- Carries and turns one drive wheel of a 75 kg indoor robot.
- Positions run outboard from the gear case's joint.
- Bearings 6004 (20 bore, 12 wide) from -12 to 0 and from 24 to 36 mm. The inner ring's land is 27 mm across.
- Gear: 22 mm bore, 18 wide, from 2 to 20 mm, with a 2 mm spacer inboard of it. Key 6 mm wide.
- Seal lip on 20 mm diameter between 38 and 48 mm.
- A 1.2 mm guard disc at 51 mm, then the wheel hub: 16 mm bore, out to 78 mm, key 5 mm wide, held from its end.
- Load: 610 N at 84 mm over sills, and 10 N m.
- 40 a year.

The wheel overhangs its bearings, so bending decides. The weakest place is the start of the wheel's keyway at 54.5 mm: 610 N × 29.5 mm = 18 N m on about 320 mm³, or 56 MPa before any notch effect. Heat-treated 42CrMo4 leaves ample room for that and for years of reversals.

The shaft is turned from bar, and the seats for bearings and seal are ground. A 26 mm collar, 4 mm wide, separates gear from outer bearing and locates both. It stays under the ring's 27 mm land. The step from 20 to 16 mm at 51 mm is the stop for guard and hub.

The shaft ends at 77.5 mm, half a millimetre inside the hub's face, so a washer under an M6 bolt clamps the hub and not the shaft. Both keyways lie on one line and are milled in one set-up.

The model, in FreeCAD:

```python
"""Axle."""

import FreeCAD as App
import Part
from FreeCAD import Vector

PITCH = {2.5: 0.45, 3: 0.5, 4: 0.7, 5: 0.8, 6: 1, 8: 1.25}
KEYWAY = {4: (2.5, 1.8), 5: (3, 2.3), 6: (3.5, 2.8)}  # DIN 6885, by the key's width: depth in the shaft, depth in the hub
LEAD_IN = 0.5
FRAME_X = 190
WHEEL_W = 40
TRACK = 460
CASE_T = 44
GEAR_ROOM = (90, 24)
BEARING_ID = 20
BEARING_W = 12
JOURNAL_D = BEARING_ID + 0.01
AXLE_THREAD = 16
SHIM_T, GEAR_W, GEAR_BORE, COLLAR_D, HUB_BORE, SLIP = 2, 18, 22, 26, 16, 0.03
GEAR_KEY_W = 6
WHEEL_KEY_W = 5
GUARD_Z = 51
HUB_WEB = 14
JOINT_X = FRAME_X - CASE_T
WHEEL_Z = (TRACK - WHEEL_W) / 2 - JOINT_X  # the wheel's inner face
AXLE_END = WHEEL_Z + HUB_WEB - 0.5
GEAR_KEY = (SHIM_T + GEAR_W / 2, 14)
WHEEL_KEY = (64.5, 20)


def hole(place, diameter, depth):
    return Part.makeCylinder(diameter / 2, depth, place, Vector(0, 0, -1))


def tapped(place, size, depth):
    """Blind threads, drilled three pitches deeper."""
    return [
        hole(place, size, depth),
        hole(place, round(size - PITCH[size] + 0.01, 1), depth + 3 * PITCH[size]),
    ]


def turn(profile):
    """Revolves (radius, z) points about z."""
    points = [Vector(r, 0, z) for r, z in profile]
    face = Part.Face(Part.makePolygon(points + points[:1]))
    return face.revolve(Vector(0, 0, 0), Vector(0, 0, 1), 360)


def key_seat(diameter, width, z):
    """The middle of the floor of a shaft's keyway on +x."""
    return Vector(diameter / 2 - KEYWAY[width][0], 0, z)


def key_section(width, length, place):
    r = width / 2
    s = length / 2 - r
    a = place + Vector(0, -r, -s)
    b = place + Vector(0, r, -s)
    c = place + Vector(0, r, s)
    d = place + Vector(0, -r, s)
    top = place + Vector(0, 0, length / 2)
    bottom = place - Vector(0, 0, length / 2)
    return Part.Face(Part.Wire([
        Part.Arc(a, bottom, b).toShape(),
        Part.LineSegment(b, c).toShape(),
        Part.Arc(c, top, d).toShape(),
        Part.LineSegment(d, a).toShape(),
    ]))


def stepped(start, steps):
    """Outer profile of a shaft from (diameter, end) steps, with a lead-in on every corner that stands out."""
    points, before = [], 0
    for (diameter, end), (following, _) in zip(steps, [*steps[1:], (0, 0)]):
        r = diameter / 2
        points += [(r - LEAD_IN, start), (r, start + LEAD_IN)] if diameter > before else [(r, start)]
        points += [(r, end - LEAD_IN), (r - LEAD_IN, end)] if diameter > following else [(r, end)]
        start, before = end, diameter
    return points


AXLE_PROFILE = stepped(-BEARING_W, [(JOURNAL_D, SHIM_T + 0.2), (GEAR_BORE - SLIP, SHIM_T + GEAR_W), (COLLAR_D, GEAR_ROOM[1]), (JOURNAL_D, GUARD_Z), (HUB_BORE - SLIP, AXLE_END)])
AXLE_KEYS = [(key_seat(GEAR_BORE, GEAR_KEY_W, GEAR_KEY[0]), GEAR_KEY_W, GEAR_KEY[1]), (key_seat(HUB_BORE, WHEEL_KEY_W, WHEEL_KEY[0]), WHEEL_KEY_W, WHEEL_KEY[1])]

axle = turn([(0, -BEARING_W), *AXLE_PROFILE, (0, AXLE_END)])
for seat, width, length in AXLE_KEYS:
    axle = axle.cut(key_section(width, length, seat).extrude(Vector(width, 0, 0)))
for drill in tapped(Vector(0, 0, AXLE_END), 6, AXLE_THREAD):
    axle = axle.cut(drill)

result = axle.removeSplitter()
Part.show(result)
```
